- Job: keep rain out of the joint between an outdoor keypad's body and its backplate.
- The backplate is 97.5 x 135 mm with 9 mm corners. All positions are from its middle.
- The closed body has a ledge that stops 2.7 mm in front of the plate. The ledge follows the plate's edge and overlaps it by only 2 mm at the sides.
- Standing on the plate: four M6 bolt heads on a 70 mm square; a bracket over x = ±27.5, y = 43 to 58; a catch over x = -1 to 27, y = -60.2 to -44.2.
- A 9 mm cable comes through a 22 mm hole in the middle, whose steel edge must not cut it.
- The body is opened for service and closed again.
- -30 to +65 °C; 20,000 a year.

The joint has to close by hand and seal again after service, so I choose soft closed-cell neoprene sponge. At 4 mm thick it is squeezed to 2.7 mm, which is 32%.

The sheet covers the whole backplate instead of being a thin ring. A ring under a 2 mm ledge would be hard to place, while a full sheet lines up with the plate's own edge and has a wide area for its adhesive backing.

It is opened only where something stands up: 13 mm holes for the bolt heads, and windows with 0.5 mm to spare round the bracket and the catch. The middle hole is 8 mm, so the foam grips the 9 mm cable and holds it clear of the steel.

A steel-rule die cuts it in one stroke.

The part in FreeCAD (millimetres):

```python
"""Rear gasket."""

import FreeCAD as App
import Part
from FreeCAD import Vector

ROOM_DRAFT = 2
LOCK_Y = -70.3
LOCK_Z = 27.5
BARREL_L = 13
STOP_T = 1.5
CAM_T = 2
HOOK_R = 14
END_PLAY = 0.1
CAM_H = BARREL_L + END_PLAY + STOP_T
LOCK = App.Placement(Vector(0, LOCK_Y, LOCK_Z), App.Rotation(Vector(1, 0, 0), -90 - ROOM_DRAFT))  # the body's lock, leaning by 2 degrees; its cam hooks into the catch and so sets the catch's place
BACK_OUTLINE = (97.5, 135, 9)
GASKET_T = 4
BOLT_PITCH = 70
BOLT_HEAD_D = 13
CABLE_GRIP_D = 8
HANGER_Y = 58
HANGER_W = 11
VEE_H = 2.5
HOOK_X = 26.5
HOOK_H = 12
NOSE_H = 3
BRACKET_T, BEND_R, CATCH_L, CATCH_H, CATCH_LOW = 2, 2, 24, 16, 5
BEND_REACH = BEND_R + BRACKET_T / 2
HOOK_Y = HANGER_Y - HANGER_W / 2 + VEE_H
CATCH = LOCK.multVec(Vector(0, HOOK_R, CAM_H + CAM_T / 2))


def rounded_block(x0, x1, y0, y1, radius):
    block = Part.makeBox(x1 - x0, y1 - y0, GASKET_T, Vector(x0, y0, 0))
    upright = [e for e in block.Edges if abs(e.tangentAt(e.FirstParameter).z) > 0.9]
    return block.makeFillet(radius, upright)


# each bracket's extent: low x, high x, low y, high y
brackets = [
    (-HOOK_X - BRACKET_T / 2, HOOK_X + BRACKET_T / 2, HOOK_Y - HOOK_H, HOOK_Y + NOSE_H),
    (-BRACKET_T / 2, BEND_REACH + CATCH_L, CATCH.y - CATCH_LOW, CATCH.y - CATCH_LOW + CATCH_H),
]

width, height, corner_r = BACK_OUTLINE
gasket = rounded_block(-width / 2, width / 2, -height / 2, height / 2, corner_r)

cutters = [Part.makeCylinder(CABLE_GRIP_D / 2, GASKET_T)]
for x in (-BOLT_PITCH / 2, BOLT_PITCH / 2):
    for y in (-BOLT_PITCH / 2, BOLT_PITCH / 2):
        cutters.append(Part.makeCylinder(BOLT_HEAD_D / 2, GASKET_T, Vector(x, y, 0)))
for x0, x1, y0, y1 in brackets:
    cutters.append(rounded_block(x0 - 0.5, x1 + 0.5, y0 - 0.5, y1 + 0.5, 1))

result = gasket.cut(cutters)
Part.show(result)
```
